- Lets a detector sense, from outside, whether a 35 kV connector is live. It sits in the connector's insulating rubber and couples to the live shield by capacitance: 0.5 pF or more.
- Datum: outer face of the test collar, depths measured inward. The live shield lies 29.5 mm deep on the axis and rises to 27.7 mm deep at 10 mm off the axis.
- At least 8 mm of rubber (permittivity about 2.8) must remain over the live shield.
- The earthed collar round it has a 26 mm bore.
- A cap's rubber lip, 8.5 mm bore, must grip and earth the outer end. The cap's floor is 6.5 mm outside the datum and must stay clear.
- Rubber is injected round the piece under pressure. It must keep its place then, and stay in when caps are pulled off.
- 30,000 a year.

Capacitance wants a broad face and a small gap; the voltage wants the gap. A 20 mm head, 19.5 mm deep, leaves 10 mm on the axis and 8.2 mm at its rim. That gives 8.85 × 2.8 × 0.314 / 10 = 0.8 pF.

The head is 3 mm thick with 1 mm radii, since its rim faces the live shield. Buried in rubber, it also anchors the piece against the pull of a cap.

A 9 mm stem is half a millimetre larger than the cap's lip, so the lip wipes and earths it. At 23.5 mm overall the stem stands 4 mm out of the collar and stays 2.5 mm short of the cap's floor.

A head on a stem is a cold-heading shape, and at this volume that wastes almost no metal. Aluminium 1350 is soft enough to form. The stem has a 5 mm bore, 14 mm deep, which sits tight on a pin of the mould while the rubber flows in. The buried surface is primed for the bond.

CAD program (OpenSCAD, mm):

```openscad
// Test electrode.

$fn = 96;

ELECTRODE_D = 9;
ELECTRODE_L = 23.5;
ELECTRODE_HEAD_D = 20;
ELECTRODE_HEAD_L = 3;
ELECTRODE_BORE = 5;  // sits tight on a pin of the mould while the insulation is injected
ELECTRODE_DEPTH = 14;

eps = 0.01;

// Points of an arc around centre, from angle a to angle b.
function arc(centre, radius, a, b, steps = $fn / 4) =
    [for (i = [0 : steps])
        let (t = a + (b - a) * i / steps)
        centre + radius * [cos(t), sin(t)]];

// The test electrode without its bore, standing on its head.
module electrode_form() {
    head = ELECTRODE_HEAD_D / 2;
    stem = ELECTRODE_D / 2;
    rotate_extrude()
        polygon(concat(
            [[0, 0]],
            arc([head - 1, 1], 1, -90, 0),
            arc([head - 1, ELECTRODE_HEAD_L - 1], 1, 0, 90),
            arc([stem + 0.5, ELECTRODE_HEAD_L + 0.5], 0.5, -90, -180),
            arc([stem - 0.5, ELECTRODE_L - 0.5], 0.5, 0, 90),
            [[0, ELECTRODE_L]]
        ));
}

module electrode() {
    // The axis lies along x, with the head at the origin.
    rotate([0, 90, 0])
        difference() {
            electrode_form();
            translate([0, 0, ELECTRODE_L - ELECTRODE_DEPTH])
                cylinder(d = ELECTRODE_BORE, h = ELECTRODE_DEPTH + eps);
        }
}

electrode();
```
